On the left flank of a robot's lower arm, a belt drive runs in the open and needs a smooth white lid that guests will look at and staff will wipe every day. Measured from the elbow axis (backward, upward), the flank's edge follows arcs joined by tangents: radius 50 at (0, 0), 111 at (−5, −94), 19 at (66, −159), 26 at (34, −146) and a hollow of 110 at (−106, −125). The drive stands up to 16 mm off the flank, no screw heads should show, fitters must be able to take the lid off, and 300 are needed a year.

A doubly curved, visible skin with fixing points inside suits injection moulding. PC-ABS gives a white surface that needs no paint.

The wall is 2.5 mm and the crown ends 23 mm off the flank. That leaves 4.5 mm over the 16 mm drive. The sides lean in more and more toward the top, so the skin draws straight out of the mould.

To keep heads out of sight, four round bosses inside hold brass inserts for ball studs. The studs drop into sockets in the arm, where set screws in its edge wedge them. The bosses stand 6 mm inside the edge, within reach of short screws.

The rim stops 1 mm short of the metal. Foam tape 1.5 mm thick is squeezed into that gap and keeps syrup out.

The model, in build123d:

```python
"""Arm cover left.

The origin lies on the shoulder axis, 260 below the elbow axis, in the middle of the arm's width.
x runs backward and z upward; the left flank is y = -67, and the cover stands out from it toward -y.
"""

import functools
import math
from typing import NamedTuple
from build123d import *

ARM_LENGTH = 260  # shoulder axis to elbow axis
DRAFT = math.tan(math.radians(1.3))
COVER_WALL = 2.5
FIT = 0.02  # play all round an insert at the mouth of its hole, which narrows to grip it
PEG_INSET = 6
PEG_COLLAR = 2
PEG_BOSS = 8
INSERT_D = 4
INSERT_LENGTH = 4
GASKET_T = 1
Y = Vector(0, 1, 0)
ARM_HALF = 67
ARM_SIDE = [(0, ARM_LENGTH, 50), (-106, 135, -110), (34, 114, 26), (66, 101, 19), (-5, 166, 111)]
ARM_COVER_FLAT = [(2, 259, 37), (-107, 135, -123), (34, 117, 14), (66, 102, 7), (-5, 166, 100)]
ARM_COVER_HEIGHT = 23
ARM_PEGS = [(-48, 247), (36, 295), (80, 88), (106, 165)]
CROWN = [(0, 0, 3), (0.18, 0.03, 10), (0.36, 0.12, 22), (0.53, 0.27, 32), (0.69, 0.47, 40), (0.83, 0.68, 46), (0.94, 0.88, 56), (1, 1.05, 72)]


def polar(radius, degrees):
    return radius * math.cos(math.radians(degrees)), radius * math.sin(math.radians(degrees))


def rod(d, start, way, length):
    return Solid.make_cylinder(d / 2, length, Plane(start, z_dir=way))


def cone(d0, d1, start, way, length):
    return Solid.make_cone(d0 / 2, d1 / 2, length, Plane(start, z_dir=way))


def outline(circles, y=0, inset=0):
    """Arcs and their tangents round the circles (x, z, radius), at y."""
    rounds = [(x, z, r - inset) for x, z, r in circles]
    pairs = list(zip(rounds, rounds[1:] + rounds[:1]))
    normals = [math.atan2(z1 - z0, x1 - x0) - math.acos((r0 - r1) / math.hypot(x1 - x0, z1 - z0)) for (x0, z0, r0), (x1, z1, r1) in pairs]
    edges = []
    for ((x, z, r), (x1, z1, r1)), a, b in zip(pairs, normals[-1:] + normals, normals):
        sweep = (b - a) % math.tau if r > 0 else -((a - b) % math.tau)
        arc = [Vector(x + r * math.cos(t), y, z + r * math.sin(t)) for t in (a, a + sweep / 2, b)]
        edges += [Edge.make_three_point_arc(*arc), Edge.make_line(arc[2], (x1 + r1 * math.cos(b), y, z1 + r1 * math.sin(b)))]
    return Wire(edges)


def blend(a, b, share):
    return [tuple(u + (v - u) * share for u, v in zip(p, q)) for p, q in zip(a, b)]


def crown(seam, flat, y, height, wall=0):
    """A side cover's skin. With a wall: the room inside it, which runs 1 past the seam."""
    wires = []
    for rise, share, tilt in CROWN:
        inset, sink = polar(wall, tilt)
        level = y + height * rise - (wall if rise == 1 else sink if rise else bool(wall))
        wires.append(outline(blend(seam, flat, share), level, inset + height * rise * DRAFT))
    return Solid.make_loft(wires)


def on_rim(circles, spot):
    """The point of an outline that is nearest to a spot, and the way inward from there."""
    wire = outline(circles)
    point = min((wire.position_at(k / 600) for k in range(600)), key=lambda p: (p - Vector(spot[0], 0, spot[1])).length)
    return point, wire.tangent_at(point).cross(Y)


def cut(*shapes):
    add(list(shapes), mode=Mode.SUBTRACT)


class Cover(NamedTuple):
    """What a cover is made from."""

    skin: Solid
    room: Solid
    inside: list  # bosses
    outside: list  # screw pockets and holes


def peg_spots(circles, spots, seam):
    return [point + way * PEG_INSET + Y * seam for point, way in (on_rim(circles, spot) for spot in spots)]


def peg_bosses(spots, up, middle, room):
    """Bosses for the pegs' brass inserts. They end in the middle of the wall, and their holes run up to it."""
    bosses = []
    for face in (spot + up * PEG_COLLAR for spot in spots):
        pin = cone(INSERT_D + 2 * FIT, INSERT_D - 0.6, face, up, 30)
        hole = pin & room.fuse(rod(PEG_BOSS, face, up, INSERT_LENGTH + 0.5))
        bosses.append((cone(PEG_BOSS, PEG_BOSS + 1, face, up, 30) & middle).cut(hole))
    return bosses


def side_cover(side, flat, seam, height, pegs):
    skin, middle, room = (crown(side, flat, seam + GASKET_T, height - GASKET_T, wall) for wall in (0, COVER_WALL / 2, COVER_WALL))
    return Cover(skin, room, peg_bosses(peg_spots(side, pegs, seam), Y, middle, room), [])


@functools.cache
def arm_cover():
    return side_cover(ARM_SIDE, ARM_COVER_FLAT, ARM_HALF, ARM_COVER_HEIGHT, ARM_PEGS)


@functools.cache
def moulding(shapes, left=False):
    if left:
        with BuildPart() as cover:
            add(moulding(shapes).mirror(Plane.XZ))
        return cover.part
    skin, room, inside, outside = shapes()
    with BuildPart() as cover:
        add(skin)
        cut(room)
        add(inside)
        if outside:
            cut(*outside)
    return cover.part


result = moulding(arm_cover, left=True)
```
